This plate closes the conduit opening in the roof of an outdoor electrical box whenever no conduit enters from above. The installer takes it off to bolt on a conduit hub.

Measured from the centre of the opening, on the roof's flat top:

- The opening is 63 mm across. A raised rim surrounds it, 75 mm across at its foot, 70 mm at its top and 2.5 mm high.
- Four 10-32 screws go into blind threads at ±41 mm across and ±30 mm front to back. Their washer heads are 9.8 mm across.
- The roof is flat for 57 mm to the front and to the back.

Rain falls straight on it and there is no gasket. It carries no load beyond its screws. We need 10,000 a year.

With no gasket, the plate has to lie flat on the roof and still clear the rim round the opening. A dome pressed 3.5 mm up in its middle does this. It leaves 1 mm above the rim and 2 mm beside it, so the flat border bears on the roof. Water that creeps under the border then meets the 2.5 mm rim before it can reach the opening, and the dome sheds what falls on top.

The plate is 98 x 92 mm with 10 mm corners. The border reaches at least 8.5 mm past the rim's foot, and 3 mm of metal remains outside the screws' washers. The 5.6 mm holes give the 10-32 screws some play.

It is 1.5 mm galvanised steel DX51D, pierced, embossed and blanked in a die, which suits 10,000 a year. Tumbling takes off the burrs before powder coating.

The part in build123d (millimetres):

```python
"""Closure plate."""

from build123d import *

NO10_CLEAR = 5.6
T = 1.5
HUB_SCREWS = [(x, y) for x in (-41, 41) for y in (-30, 30)]  # seat of a bolt-on conduit hub
PLATE_SIZE, PLATE_CORNER, PLATE_DOME_D, PLATE_DOME_H = (98, 92), 10, 72, 3.5
UP = (Align.CENTER, Align.CENTER, Align.MIN)


def emboss(at, way, d, h):
    with Locations(Plane(at, z_dir=way)):
        Cone(d / 2 + h, d / 2, h, align=UP)
        with Locations((0, 0, -T)):
            Cone(d / 2 + h, d / 2, h, align=UP, mode=Mode.SUBTRACT)


with BuildPart() as plate:
    with BuildSketch():
        RectangleRounded(*PLATE_SIZE, PLATE_CORNER)
        with Locations(HUB_SCREWS):
            Circle(NO10_CLEAR / 2, mode=Mode.SUBTRACT)
    extrude(amount=T)
    emboss((0, 0, T), (0, 0, 1), PLATE_DOME_D, PLATE_DOME_H)

result = plate.part
```
